This housing joins a drone's motor to its arm and cools the speed controller. Datum: motor axis and arm-tube axis, x outboard, z up.

- Tube: 35 across with a 1.5 wall, ending at x = -50. The controller's cables come through it. A separate cap clamps its upper half, with M3 clearance holes at x = -88 and -74, y = ±24.
- Motor: 89 across, seated at z = -0.5. Its 84.4 spigot reaches z = -2 and has M4 threads at (±12, ±26). Its screws must be reached from below with a key.
- Controller: potted, 70 x 35 x 14 with its upright edges rounded to 5, flat base at z = -28.5, M3 threads at (±17, ±7.5).
- Nozzle holder and guard: M3 screws from below at (0, ±15) and (29, ±7.5), against z = -36.
- A light's lead enters from below at x = -46.5.

The motor lifts with 137 N. Spray and hosing daily. 1,800 a year.

A bowl with a half clamp, cooling fins and a dozen bosses, 1,800 times a year, is work for die casting. A380 fills 2.5 mm walls and carries heat. The casting parts at its rim, so everything drafts up or down from there.

The bowl is 90 across at the rim and narrows downward. The controller's whole base lies on the 2.5 mm floor, and seven fins, 5 deep, stand under it. The screw bosses end level with the fins at z = -36, which gives holder and guard a common seat and their M3 threads 7.5 of depth.

Four pillars carry the motor. Each is hollow from below, 8 wide at its top for an M4 cap head, with 4 of metal left under the motor. They stand just clear of the controller's sides.

The neck cradles the tube from 0.5 below its axis, so that the cap's screws pinch it. A 3 mm hole drains the bowl. Powder coat keeps the spray off, with threads and controller floor masked.

The part in build123d (millimetres):

```python
"""Motor pod."""

import math
from build123d import *

def sin(degrees):
    return math.sin(math.radians(degrees))


def cos(degrees):
    return math.cos(math.radians(degrees))


def tan(degrees):
    return math.tan(math.radians(degrees))


def corners(x, y):
    return [(x, y), (-x, y), (-x, -y), (x, -y)]


TUBE_D, TUBE_WALL = 35, 1.5
SPLIT = 0.5  # each half of a clamp stands this far off the tube's axis
CLEAR = {3: 3.4, 4: 4.5, 5: 5.5, 6: 6.6}  # ISO 273 medium
SLEEVE_D = 41
POD_D, POD_BOTTOM_D, POD_Z, POD_WALL = 90, 82, -36, 2.5
FLOOR_Z, FIN_YS, FIN_T, FIN_R, FIN_DRAFT = -31, (-34, -15, -7.5, 0, 7.5, 15, 34), 1.6, 37, 4.5  # the floor's underside and its cooling fins
NECK_END = -99
TUBE_STOP = -50
EAR_XS, EAR_Y, EAR_R, EAR_H, CAP_EAR_H = (-88, -74), 24, 4.5, 6.5, 4
MOTOR_SCREWS, WELL_D, WELL_TOP = corners(12, 26), 8, 4
SLEEVE_SCREWS, GUARD_SCREWS, BOSS_D = ((0, 15), (0, -15)), ((29, 7.5), (29, -7.5)), 7
DIE_DRAFT, GATE_LAND = 2, 3.5
ESC_SCREWS = corners(17, 7.5)
LIGHT_LEAD_X, DRAIN, POD_HOLE_D = -46.5, (-25, 23), 3
SEAT_Z = -2
ESC_Z = FLOOR_Z + POD_WALL
UP = (Align.CENTER, Align.CENTER, Align.MIN)
CUT = Mode.SUBTRACT


def outline(points):
    """A closed polygon as a sketch, to be passed to extrude or revolve."""
    area = sum(a[0] * b[1] - b[0] * a[1] for a, b in zip(points, [*points[1:], points[0]]))
    with BuildSketch() as sketch:
        Polygon(*(points if area > 0 else points[::-1]), align=None)
    return sketch.sketch


def spin(points, mode=Mode.ADD):
    """Revolves a profile of (r, z) about Z into the part being built."""
    revolve(Plane.XZ * outline(points), Axis.Z, mode=mode)


def facet(point, bearing, rise, inset=0):
    """Cuts the part being built back to a plane through the point, which looks toward the bearing and rises by that angle."""
    normal = Vector(cos(bearing) * cos(rise), sin(bearing) * cos(rise), sin(rise))
    split(bisect_by=Plane(Vector(point) - normal * inset, z_dir=normal), keep=Keep.BOTTOM)


def drill(points, d, z0, z1):
    with Locations(*[(x, y, z0) for x, y in points]):
        Cylinder(d / 2, z1 - z0, align=UP, mode=CUT)


def neck_shell(way, end):
    """Half of the tube clamp with its ears, above (1) or below (-1) the tube's axis."""
    ear_h = CAP_EAR_H if way > 0 else EAR_H
    with BuildPart() as neck:
        with BuildSketch(Plane.YZ.offset(NECK_END)):
            Circle(SLEEVE_D / 2)
        extrude(amount=end - NECK_END)
        split(bisect_by=Plane.XY.offset(way * SPLIT), keep=Keep.TOP if way > 0 else Keep.BOTTOM)
        facet((NECK_END, 0, way * GATE_LAND), 180, way * DIE_DRAFT)
        facet((end, 0, 0), 0, way * DIE_DRAFT)
        with BuildSketch(Plane.XY.offset(way * SPLIT)):
            with Locations((sum(EAR_XS) / 2, 0)):
                RectangleRounded(EAR_XS[1] - EAR_XS[0] + 2 * EAR_R, 2 * (EAR_Y + EAR_R), EAR_R)
        extrude(amount=ear_h, dir=(0, 0, way), taper=DIE_DRAFT)
    return neck.part


def saddle(way):
    """The tube's room in a clamp half, with draft on its stop."""
    with BuildPart() as room:
        with BuildSketch(Plane.YZ.offset(NECK_END - 5)):
            Circle(TUBE_D / 2)
        extrude(amount=TUBE_STOP - NECK_END + 8)
        facet((TUBE_STOP, 0, way * TUBE_D / 2), 0, way * DIE_DRAFT)
    return room.part


EAR_HOLES = [(x, s * EAR_Y) for x in EAR_XS for s in (1, -1)]


def pod_r(z):
    return POD_BOTTOM_D / 2 + (POD_D - POD_BOTTOM_D) / 2 * (z - POD_Z) / (-SPLIT - POD_Z)


def pod_casting():
    neck, room = neck_shell(-1, -POD_BOTTOM_D / 2 + 6), saddle(-1)
    top, well_depth, fin_h = POD_D / 2, SEAT_Z - WELL_TOP - FLOOR_Z, FLOOR_Z - POD_Z
    lean = fin_h * tan(FIN_DRAFT)
    with BuildPart() as pod:
        spin([(0, FLOOR_Z), (pod_r(FLOOR_Z), FLOOR_Z), (top, -SPLIT), (0, -SPLIT)])
        fillet(pod.edges().filter_by(GeomType.CIRCLE).sort_by(Axis.Z)[0], 3.5)
        add(neck)
        with BuildPart(mode=CUT) as bowl:
            spin([(0, ESC_Z), (pod_r(ESC_Z) - POD_WALL, ESC_Z), (top - POD_WALL, -SPLIT), (0, -SPLIT)])
            fillet(bowl.edges().filter_by(GeomType.CIRCLE).sort_by(Axis.Z)[0], 1.5)
        add(room, mode=CUT)
        with BuildSketch(Plane.YZ.offset(TUBE_STOP - 2)):  # the cables' way into the bowl
            Circle(TUBE_D / 2 - TUBE_WALL - 1)
        extrude(amount=20, mode=CUT)
        with Locations(*[(x, y, ESC_Z) for x, y in MOTOR_SCREWS]):
            Cone(WELL_D / 2 + 3.2, WELL_D / 2 + 2, SEAT_Z - ESC_Z, align=UP)
        with Locations(*[(x, y, FLOOR_Z) for x, y in MOTOR_SCREWS]):
            Cone(WELL_D / 2 + well_depth * tan(DIE_DRAFT), WELL_D / 2, well_depth, align=UP, mode=CUT)
        fillet([edge for edge in pod.edges().filter_by(GeomType.CIRCLE) if abs(edge.arc_center.Z - ESC_Z) < 0.01 and edge.radius < WELL_D], 0.8)
        with BuildSketch(Plane.XY.offset(FLOOR_Z)):
            for y in FIN_YS:
                with Locations((0, y)):
                    SlotOverall(2 * math.sqrt(FIN_R ** 2 - y ** 2), FIN_T + 2 * lean)
        extrude(amount=-fin_h, taper=FIN_DRAFT)
        fillet(pod.edges(Select.LAST).group_by(Axis.Z)[-1], 0.6)
        with Locations(*[(x, y, POD_Z) for x, y in (*SLEEVE_SCREWS, *GUARD_SCREWS, *ESC_SCREWS)]):
            Cone(BOSS_D / 2, BOSS_D / 2 + lean, fin_h, align=UP)
    return pod.part


casting = pod_casting()
with BuildPart() as pod:
    add(casting)
    drill(MOTOR_SCREWS, CLEAR[4], FLOOR_Z, SEAT_Z)
    drill(SLEEVE_SCREWS + GUARD_SCREWS, 3, POD_Z, ESC_Z)
    drill(ESC_SCREWS, CLEAR[3], POD_Z, ESC_Z)
    drill(EAR_HOLES, 3, -SPLIT - EAR_H, 0)
    drill([(LIGHT_LEAD_X, 0)], POD_HOLE_D, -SLEEVE_D / 2 - 1, 0)  # the light's lead, beyond the tube's end
    drill([DRAIN], POD_HOLE_D, FLOOR_Z, ESC_Z)

result = pod.part
```
